Carry a robot's gripper out to the side of its tool box. Distances are from the box's side wall, along the piece.

At the near end a flange, bored to suit, receives it; a shoulder in the flange stops it at 5 mm. At the far end the gripper's holder has a socket, also bored to suit, from 339 to 363 mm. An 8 mm spring pin crosses this joint at 353 mm and sets the gripper's angle. The gripper's centre is at 425 mm.

Two 6 mm air lines and a 4 mm lead pass inside, through 34 mm ways at both ends. Gripper and casting weigh about 7 kg and pull sideways with about 250 N in an emergency stop. A smaller load returns every minute, day and night, in hot spray mist. Weight counts, as it hangs on the wrist. 300 a year.

A round tube is stiff in every direction the wrist can turn it, and its bore hides the lines. I take drawn 6061-T6, 41.3 mm outside with a 3.2 mm wall. Its 34.9 mm bore doesn't narrow the 34 mm ways.

The worst bending is at the near end: 250 N × 0.42 m = 105 N m. Over a section modulus of 3,365 mm³ that is 31 MPa. The tube is welded to its flange, and welding roughly halves the alloy's strength there. A smaller load also repeats about half a million times a year, so the low stress is needed and the weld's life has to be tested.

It is sawn to 358 mm, from the shoulder to the bottom of the socket. It may come out up to 1 mm short but not long, as a long tube would meet the socket's bottom before the pin holes line up. One 8 mm hole goes through both walls, 10 mm from the far end. It is drilled after welding, in a jig that locates on the flange, so that the gripper's angle comes out right.

The part in CadQuery (millimetres):

```python
"""Gripper tube, along z from its near end, which lies 5 mm from the box's side wall."""

import cadquery as cq

TOOL_BOX = (86, 170, 118)
TUBE_D = 41.275
TUBE_WALL = 3.175
TUBE_SETBACK = 5
TUBE_SOCKET = 24
CROSS_PIN = (8, 50)
HOLDER_END = -424

TUBE_START = TOOL_BOX[1] / 2 + TUBE_SETBACK
GRIPPER_TUBE_L = -HOLDER_END + TUBE_SOCKET - TUBE_START

PIN_INSET = 10  # from the end of the tube
length = GRIPPER_TUBE_L

tube = cq.Workplane("XY").circle(TUBE_D / 2).circle(TUBE_D / 2 - TUBE_WALL).extrude(length)

# For the spring pin that locks a head on its tube and sets its angle.
cross_hole = (
    cq.Workplane("YZ", origin=(0, 0, length - PIN_INSET))
    .circle(CROSS_PIN[0] / 2)
    .extrude(TUBE_D, both=True)
)

result = tube.cut(cross_hole)
```
